The poles of a folding stretcher are 7075 aluminium tube, 34 mm outside and 26 mm inside, and each half-pole's inner end must be kept from being crushed where it turns on a hinge. An M8 hinge bolt crosses the pole 74 mm from that end. With a 200 kg casualty aboard, the very end of the pole presses down on the hinge's steel floor with about 3.2 kN, and with 8.7 kN at a bump, again and again; 400 are needed a year.

The load comes on the tube's edge. If its last 10 mm carry just the standing 3.2 kN, the ring moment is 3.2 kN × 15 mm ÷ π = 15 N m, and a 4 mm wall would see about 570 MPa, above the roughly 500 MPa that 7075 stands. A solid core stops the tube from going oval, so the wall no longer has to bend.

I turn it from 6061-T6 bar. It works in compression, so it needs no stronger alloy, and aluminium in aluminium does not corrode in the wet as steel would. The diameter is 25.7 mm: the 0.3 mm of play is room for adhesive. Both ends have a 1 mm chamfer, which helps the plug in without scraping the adhesive off.

At 100 mm it reaches 26 mm past the bolt, so the tube is also backed where the bolt clamps it. The cross hole is 8.2 mm, at 74 mm.

The model, in CadQuery:

```python
"""Pole plug."""

import cadquery as cq

POLE_D = 34
POLE_WALL = 4
HINGE_BOLT = 78
HINGE_HOLE = 8.2
POLE_FROM, POLE_PLUG_L, POLE_PLUG_PLAY = 4, 100, 0.3  # the pole's end swings clear of its fellow; a bonded plug fills it

POLE_PLUG_D = POLE_D - 2 * POLE_WALL - POLE_PLUG_PLAY


def dowel(d, length, tip=0.6):
    return cq.Workplane("XY").circle(d / 2).extrude(length).faces("<Z or >Z").edges().chamfer(tip)


hinge_hole = (
    cq.Workplane("YZ")
    .center(0, HINGE_BOLT - POLE_FROM)
    .circle(HINGE_HOLE / 2)
    .extrude(POLE_D, both=True)
)

plug = dowel(POLE_PLUG_D, POLE_PLUG_L, 1).cut(hinge_hole)

result = plug
```
